Chest, shoulders and back of a chef figure need a shell under its jacket, 300 a year, wrapped round the edges of two 1 mm side plates whose outer faces are 318 mm apart. Measured from the neck post's axis and the frame's top, the frame has corners at 66 mm ahead and 30 mm behind at the top, and at 115 mm ahead, 61 mm down; the post's 54 mm flange rises 19 mm, and a 90 mm square motor centred 39 mm ahead and 90 mm down needs at least 85 cm² of air outlet behind it. The torso moves up and down over a fixed collar, 306 mm wide and reaching from 122 mm ahead to 18 mm behind, whose top edge is 319 mm down at the upper stop, while the deck is 363 mm down at the lower stop; a guard is screwed to the back with three M4 screws, 110 mm apart and 321 mm down.

One 1 mm sheet of 304 covers chest, shoulders and back without a seam. Holes and slots are laser-cut flat, then the sheet is rolled at chest and back.

The chest's inner face is 125 mm ahead of the neck, 3 mm clear of the collar. The hem is 338 mm down: it still overlaps the collar by 19 mm at the upper stop and stays 25 mm off the deck at the lower one.

The outside radius is 88 mm at the chest and 74 mm at the back. The rear one clears the frame's top corner by about 2 mm; 79 mm would touch it.

Behind the motor are two rows of fourteen slots, 60 x 6 mm, with 98 cm² in all. The neck hole is 57 mm, 1.5 mm clear round the flange. The rear bend begins 6 mm ahead of the neck's axis, and a round hole cut flat would lose that clearance at the back; in the flat sheet it is therefore 57 mm wide and 59 mm long, with the extra 2 mm at its rear. Three 4.5 mm holes near the hem take the guard's screws.

The model, in CadQuery:

```python
"""Torso wrapper. Chest, shoulders and back, rolled from one sheet; air that enters at the waist leaves by the slots behind the gearmotor.
The front is -y and z is up; x = 0 is the figure's middle plane, the neck post's axis is at y = 178 and the frame's top at z = 526."""

import math
import cadquery as cq

BODY_X = -76  # the figure's middle plane in the whole robot; this part is drawn about x = 0
TORSO_HALF, SHELL_T = 159, 1
SHELL_PATH = [(52, 188), (52, 539, 88), (252, 539, 74), (224, 188)]  # outside of the torso shell, y and z, with corner radii
NECK_AT = (BODY_X, 178, 545)
CLEAR = {3: 3.4, 4: 4.5, 5: 5.5, 6: 6.6, 8: 9, 10: 11}
BACK_VENTS = (60, 6, 14, 10)
BACK_VENTS_Z = (356, 424)
FRAME_TOP = 526
NECK_FLANGE = 54
HEM_SCREW = (110, 205)

(front_y, hem_z), (_, top_z, front_r), (corner_y, _, back_r), (back_y, _) = SHELL_PATH
lean = math.atan2(corner_y - back_y, top_z - hem_z)  # the back's angle from upright
out_y, out_z = math.cos(lean), -math.sin(lean)  # outward from the back

# centres of the two bends
front_cy, front_cz = front_y + front_r, top_z - front_r
back_cy, back_cz = corner_y - back_r * math.tan((math.pi / 2 + lean) / 2), top_z - back_r


def on_back(z):
    """A workplane on the outside of the shell's back, looking outward."""
    y = back_y + (z - hem_z) * math.tan(lean)
    return cq.Workplane(cq.Plane(origin=(0, y, z), xDir=(1, 0, 0), normal=(0, out_y, out_z)))


inner_r = back_r - SHELL_T
wrapper = (
    cq.Workplane("YZ")
    .moveTo(front_y, hem_z)
    .lineTo(front_y, front_cz)
    .tangentArcPoint((front_cy, top_z), relative=False)
    .lineTo(back_cy, top_z)
    .tangentArcPoint((back_cy + back_r * out_y, back_cz + back_r * out_z), relative=False)
    .lineTo(back_y, hem_z)
    .lineTo(back_y - SHELL_T * out_y, hem_z - SHELL_T * out_z)
    .lineTo(back_cy + inner_r * out_y, back_cz + inner_r * out_z)
    .tangentArcPoint((back_cy, top_z - SHELL_T), relative=False)
    .lineTo(front_cy, top_z - SHELL_T)
    .tangentArcPoint((front_y + SHELL_T, front_cz), relative=False)
    .lineTo(front_y + SHELL_T, hem_z)
    .close()
    .extrude(TORSO_HALF, both=True)
)

neck = (
    cq.Workplane("XY", origin=(0, NECK_AT[1], FRAME_TOP))
    .circle(NECK_FLANGE / 2 + 1.5)
    .extrude(2 * (top_z - FRAME_TOP))
)
wrapper = wrapper.cut(neck)

length, width, count, pitch = BACK_VENTS
for z in BACK_VENTS_Z:
    vents = (
        on_back(z)
        .rarray(pitch, 1, count, 1)
        .slot2D(length, width, 90)
        .extrude(2 * SHELL_T, both=True)
    )
    wrapper = wrapper.cut(vents)

hem_screws = (
    on_back(HEM_SCREW[1])
    .pushPoints([(s * HEM_SCREW[0], 0) for s in (-1, 0, 1)])
    .circle(CLEAR[4] / 2)
    .extrude(2 * SHELL_T, both=True)
)
wrapper = wrapper.cut(hem_screws)

result = wrapper
```
